- Drives a clamp's rod from a 63.5 mm honed bore, pushed from either side by air at up to 6 bar (1.9 kN).
- Datum: the rear face, which stops on the rear block. The blocks are 88 mm apart, the stroke is 65 mm, and 3 mm must stay free in front.
- The rear block has a 25 mm well with a 26 mm mouth. Air also comes through a 3 mm hole 22 mm off the axis.
- From the front, the rod's 12.96 mm spigot enters 12 mm. From the rear, a 12.96 mm pilot enters 6 mm.
- A 22 mm steel spear presses on each face; one screw clamps the stack with 5 kN.
- Seals at hand: U-cups 57.1 mm inside and 3.2 mm wide, a guide band 60.5 mm inside and 4.8 mm wide, an O-ring 12.5 × 1.5 mm.
- Greased, filtered air. 1,500 a year.

The stroke leaves 88 − 65 − 3 = 20 mm for the piston's length. 6061-T6 keeps the moving mass low. The front spear bears on a ring from 15.4 to 22 mm, which sees (5,000 + 1,900) / 194 = 36 MPa, so aluminium is enough.

Turned to 63 mm, the body stays 0.25 mm off the bore and only the guide band and the seals touch it. The band sits in the middle, with a U-cup on each side of it, since each cup seals one way. Their grooves are 3.8 mm wide and 5 mm for the band, with 1.45 mm lands between them.

A recess in the front face, 15.4 mm wide and 2.1 mm deep, squeezes the O-ring onto the rod's spigot and stops air leaking through the centre.

At the rear only a 40 mm boss, 0.5 mm high, touches the block. Air from the off-centre hole therefore reaches the face around it at once.

Outside, grooves and bore are cut in one chucking, so they run true.

The model, in build123d:

```python
"""Piston."""

from build123d import *

LEAD = 0.5  # lead-in chamfer
GLAND_DEPTH, GLAND_W = 1.2, 2.1  # the O-ring's groove: 20% squeeze
BORE = 63.5
SPIGOT_D = 13
PISTON_D, PISTON_L, PISTON_BOSS_D, PISTON_BOSS_H = 63, 20, 40, 0.5
CUP_ID, CUP_W, CUP_LAND, BAND_ID, BAND_W = 57.1, 3.8, 2, 60.5, 5
CUP_AT = (PISTON_BOSS_H + CUP_LAND, PISTON_L - CUP_LAND - CUP_W)
BAND_AT = (PISTON_L + PISTON_BOSS_H - BAND_W) / 2


def section(points):
    """Half a section through the z axis, from (diameter, z)."""
    with BuildSketch(Plane.XZ) as sketch:
        Polygon(*[(d / 2, z) for d, z in points], align=None)
    return sketch.sketch


def groove(rim, root, z, width):
    """Section of a square groove."""
    return [(rim, z), (root, z), (root, z + width), (rim, z + width)]


PISTON_RING_D = SPIGOT_D + 2 * GLAND_DEPTH

with BuildPart() as piston:
    revolve(section([
        (SPIGOT_D + 2 * LEAD, 0), (PISTON_BOSS_D, 0), (PISTON_BOSS_D, PISTON_BOSS_H),
        (PISTON_D - 2 * LEAD, PISTON_BOSS_H), (PISTON_D, PISTON_BOSS_H + LEAD), (PISTON_D, PISTON_L - LEAD),
        (PISTON_D - 2 * LEAD, PISTON_L), (PISTON_RING_D, PISTON_L), (PISTON_RING_D, PISTON_L - GLAND_W),
        (SPIGOT_D, PISTON_L - GLAND_W), (SPIGOT_D, LEAD)]), Axis.Z)
    for z in CUP_AT:
        revolve(section(groove(BORE, CUP_ID, z, CUP_W)), Axis.Z, mode=Mode.SUBTRACT)
    revolve(section(groove(BORE, BAND_ID, BAND_AT, BAND_W)), Axis.Z, mode=Mode.SUBTRACT)

result = piston.part
```
